This end piece connects a grapple's hydraulic cylinder to the pin that closes the shells. Taking the pin's axis as datum, the rod's shoulder, 44 mm outside, bears 60 mm away, and an M27 × 2 stub extends 26 mm beyond it toward the pin. The pin runs in a bush of 46 mm outside diameter and 64 mm length. Levers on either side leave 66 mm between them. The rod pushes with up to 151 kN and pulls with up to 103 kN, while the joint swings about 66°. The rod mustn't unscrew itself, but has to come off for new seals. The bush needs grease from outside. Yearly need: 300.

The rod has to come apart for seals, so the eye is screwed on and not welded. I mill it from S355 as a block 70 mm wide and 64 mm thick, rounded to 35 mm radius about the pin. That leaves 1 mm to the lever on each side.

Push goes through the rod's shoulder: 151 kN over a ring of 44 mm outside and 27 mm inside is about 160 MPa. Pull goes through the thread and then the two sides of the eye. Each side is 12 mm wide, so 103 kN over 2 × 12 × 64 mm is 67 MPa. The nipple's hole takes 10 mm of the length from one side, where half the pull over 12 × 54 mm makes about 80 MPa. S355 carries both.

The M27 × 2 thread is 29 mm deep, which lets the 26 mm stub reach its shoulder first. Its 25 mm hole ends 5 mm short of the bush's seat and needs a flat bottom, as the point of a common 118° drill is 7.5 mm long and would break through. So I drill 24 mm deep at full diameter and mill the rest, down to 32 mm. An M8 set screw from the side, 13 mm below the face, presses a copper slug onto the stub's thread and locks it. The bare screw would bruise the thread, and the rod has to come off again. From the eye's side to the thread is 21.5 mm. The slug is 6 mm across and 4 mm long, and under a 20 mm screw it would leave the screw standing 2.5 mm proud. So I ask the assembly's designer for the slug and a 16 mm screw, which ends 1.5 mm below the surface.

An M10 × 1 hole for a grease nipple enters the round end from the side and opens into the bush's seat at half its length.

The model, in build123d:

```python
"""Cylinder eye."""

import math
from build123d import *

LEAD = 0.8  # lead-in chamfer of bores and shaft ends


def polar(radius, angle, about=(0, 0)):
    return about[0] + radius * math.cos(math.radians(angle)), about[1] + radius * math.sin(math.radians(angle))


M8 = (8, 1.25, 6.8)
M10X1 = (10, 1, 9)  # grease nipples, DIN 71412
M27 = (27, 2, 25)
LEVER_YS = (33, 80)
BUSH_D = 46
EYE_R, EYE_W, EYE_NIPPLE = 35, 2 * (LEVER_YS[0] - 1), 105
EYE_FACE = 60
EYE_TAP = (29, 32)
EYE_LOCK = 47  # height of the set screw, which presses on a copper slug


def outline(*corners):
    """A face whose edge runs counter-clockwise round circles (x, y, r): r > 0 is a round corner, r < 0 a hollow one, 0 a sharp one."""
    pairs = list(zip(corners, corners[1:] + corners[:1]))
    ways = [math.degrees(math.atan2(b[1] - a[1], b[0] - a[0]) - math.asin(max(-1, min(1, (b[2] - a[2]) / math.dist(a[:2], b[:2]))))) for a, b in pairs]
    with BuildSketch() as face:
        with BuildLine():
            for k, (a, b) in enumerate(pairs):
                turn = (ways[k] - ways[k - 1]) % 360 if a[2] > 0 else -((ways[k - 1] - ways[k]) % 360)
                if a[2]:
                    ThreePointArc(*(polar(a[2], ways[k - 1] + turn * share - 90, a) for share in (0, 0.5, 1)))
                start, end = polar(a[2], ways[k] - 90, a), polar(b[2], ways[k] - 90, b)
                if math.dist(start, end) > 1e-4:
                    Line(start, end)
        make_face()
    return face.sketch


def section(*points):
    """Half the section of a turned piece, from (diameter, z) points."""
    with BuildSketch(Plane.XZ) as half:
        Polygon(*((d / 2, z) for d, z in points), align=None)
    return half.sketch


def facing(at, way):
    """A place on a face, z pointing out of it."""
    return Plane(origin=at, z_dir=way).location


def drilling(*steps, point=False):
    """A stepped hole down from z = 0, from (diameter, depth) steps; it may end in the point of a 140 degree drill."""
    with BuildPart() as hole:
        for d, depth in steps:
            Cylinder(d / 2, depth, align=(Align.CENTER, Align.CENTER, Align.MAX))
        if point:
            revolve(section((0, -depth), (d, -depth), (0, -depth - d / 2 * math.tan(math.radians(20)))), Axis.Z)
    return hole.part


def bore_line(d, length):
    return [(d + 2 * LEAD, 0), (d, LEAD), (d, length - LEAD), (d + 2 * LEAD, length)]


def bore(d, length):
    """A through bore from z = 0 with a lead-in at each end."""
    with BuildPart() as hole:
        revolve(section((0, 0), *bore_line(d, length), (0, length)), Axis.Z)
    return hole.part


def radial_seat(at, radius, angle, z):
    return facing((*polar(radius, angle, at), z), (*polar(1, angle), 0))


EYE_SIDE = Plane.XZ.offset(-EYE_W / 2)  # an eye's pin lies along y, and z points into the cylinder
EYE_SEAT = EYE_SIDE.location * radial_seat((0, 0), EYE_R, 90 - EYE_NIPPLE, EYE_W / 2)


def eye_holes():
    """The seat of an eye's bush, and its nipple's hole."""
    with BuildPart() as holes:
        with Locations(EYE_SIDE):
            add(bore(BUSH_D, EYE_W))
        with Locations(EYE_SEAT):
            add(drilling((M10X1[0], EYE_R)))
    return holes.part


with BuildPart() as eye:
    with BuildSketch(EYE_SIDE):
        add(outline((0, 0, EYE_R), (EYE_R, EYE_FACE, 0), (-EYE_R, EYE_FACE, 0)))
    extrude(amount=EYE_W)
    add(eye_holes(), mode=Mode.SUBTRACT)
    with Locations((0, 0, EYE_FACE)):
        add(drilling((M27[0], EYE_TAP[0]), (M27[2], EYE_TAP[1])), mode=Mode.SUBTRACT)
    with Locations(facing((EYE_R, 0, EYE_LOCK), (1, 0, 0))):
        add(drilling((M8[0], EYE_R)), mode=Mode.SUBTRACT)

result = eye.part
```
